- Job: in a hopping robot's beam, hold the free end of a ball screw and of two guide rods.
- Datum: the screw's axis. "Front" is the side where the screw's nut runs.
- Screw: its end carries a 6200 bearing (10 × 30 × 9), fitted from the back. It must float along the screw by up to 1 mm.
- Rods: 8 h6, 32 mm to each side and 20 below the axis, entering from the front and free to slide.
- Cords: two pass through, 35 mm to each side, level with the axis. Their eyes, 9 mm across, and splices may enter from the front.
- Front face: backs a rubber ring, 34 outside and 19 inside, that catches the nut with about 2 kN.
- Frame: two side plates, inner faces 104 mm apart, reaching 37 above and 38 below the axis. Each has 5.5 mm holes at +27 and −30, and 4 mm dowels standing 6 mm inward at +13 and −15.
- Room along the screw: 15 mm.
- One a year, indoors.

The positions of bearing and rods matter most, because an error between them would bind the nut. I mill the part from aluminium plate and cut the bearing seat and rod holes in one set-up.

The plate is 12 mm thick. The seat is 10 mm deep for a 9 mm bearing, which leaves the 1 mm of float and a 2 mm shoulder with a 24 mm opening. I bore it to 30 H7, so the outer ring slides. Twelve millimetres also gives an M5 thread in the edge 3.5 mm of metal on each side.

The rod holes are reamed to 8.03 mm, so the rods slide. The cord holes are 14 mm, which passes a 9 mm eye with its splice. Both have a 0.5 mm lead-in at the front, where things enter.

The outline is a plain rectangle, 104 × 75 mm, that fills the frame. Two M5 threads and two reamed dowel holes in each side edge fix it. The four dowels share the 2 kN stop load at 500 N each, about 21 MPa on the hole walls.

The model, in CadQuery:

```python
"""Inner support. Holds the hip screw's floating bearing and the guide rods; two cords pass through it.

The origin lies 54 above the screw's axis. Heights, such as SCREW_Z, run along y; the front face is z = 0, the back z = 12.
"""

import cadquery as cq

LEAD_IN = 0.5
TOP, BOTTOM = -17, -92
INNER = 52
WALL_T = 12
WALL_SCREW_ZS = (-27, -84)
DOWEL = (4, 12)
WALL_DOWEL_ZS = (-41, -69)
SCREW_Z = -54
SCREW_BEARING = (10, 30, 9)
SHOULDER_D = 24  # clears the bearing's inner ring
BEARING_FLOAT = 1  # between the floating bearing and the floor of its seat
GUIDE_D = 8
GUIDE_Y = 32
GUIDE_Z = -74
CORD_Y = 44
EYE_YS = {-1: CORD_Y, 1: 35}
EYE_PASSAGE = 14  # a cord's eye and splice enter while the rubber ring on the front face gives
PITCH = {3: 0.5, 4: 0.7, 5: 0.8, 6: 1}
REAM_SINK = 0.3  # chamfer at the mouth of a reamed hole


def edge_holes(zs, mouth, d, depth, core, deep):
    """Cutters for blind holes with a drilled tip, in both side edges of the plate."""
    outline = [
        (0, 0),
        *mouth,
        (-depth, d / 2),
        (-depth, core / 2),
        (-deep, core / 2),
        (-deep - 0.3 * core, 0),
    ]
    cutters = cq.Workplane("XY")
    for z in zs:
        cutter = (
            cq.Workplane("XY", origin=(INNER, z, WALL_T / 2))
            .polyline(outline)
            .close()
            .revolve(360, (0, 0), (1, 0))
        )
        cutters = cutters.add(cutter).add(cutter.mirror("YZ"))
    return cutters.combine()


def tapped(screw, zs, depth):
    """A blind tapped hole is drilled two pitches deeper than its thread."""
    pitch = PITCH[screw]
    return edge_holes(zs, [(0, screw / 2)], screw, depth, screw - pitch, depth + 2 * pitch)


def reamed(d, zs, depth):
    mouth = [(0, d / 2 + REAM_SINK), (-REAM_SINK, d / 2)]
    return edge_holes(zs, mouth, d, depth, d - 0.3, depth + 0.5)


DOWEL_SLIP = DOWEL[0] + 0.03
GUIDE_SPOTS = [(s * GUIDE_Y, GUIDE_Z) for s in (-1, 1)]
GUIDE_SLIP = GUIDE_D + 0.03
EYE_SPOTS = [(s * EYE_YS[1], SCREW_Z) for s in (-1, 1)]
FLOATING_SEAT = (SCREW_BEARING[1], SCREW_BEARING[2] + BEARING_FLOAT)

support = cq.Workplane("XY", origin=(-INNER, BOTTOM, 0)).box(2 * INNER, TOP - BOTTOM, WALL_T, centered=False)

# guide rods
support = (
    support.faces(">Z").workplane(origin=(0, 0, 0))
    .pushPoints(GUIDE_SPOTS)
    .hole(GUIDE_SLIP)
    .faces(">Z").edges("%CIRCLE").chamfer(REAM_SINK)
)

# rods and eyes enter from the front, z = 0
support = (
    support.faces(">Z").workplane(origin=(0, 0, 0))
    .pushPoints(EYE_SPOTS)
    .hole(EYE_PASSAGE)
    .faces("<Z").edges("%CIRCLE").chamfer(LEAD_IN)
)

# floating bearing's seat
seat, depth = FLOATING_SEAT
support = (
    support.faces(">Z").workplane(origin=(0, 0, 0))
    .pushPoints([(0, SCREW_Z)])
    .cboreHole(SHOULDER_D, seat, depth)
    .faces(">Z").edges(cq.selectors.RadiusNthSelector(-1)).chamfer(LEAD_IN)
)

# wall screws and dowels
support = support.cut(tapped(5, WALL_SCREW_ZS, 12)).cut(reamed(DOWEL_SLIP, WALL_DOWEL_ZS, 7))

result = support
```
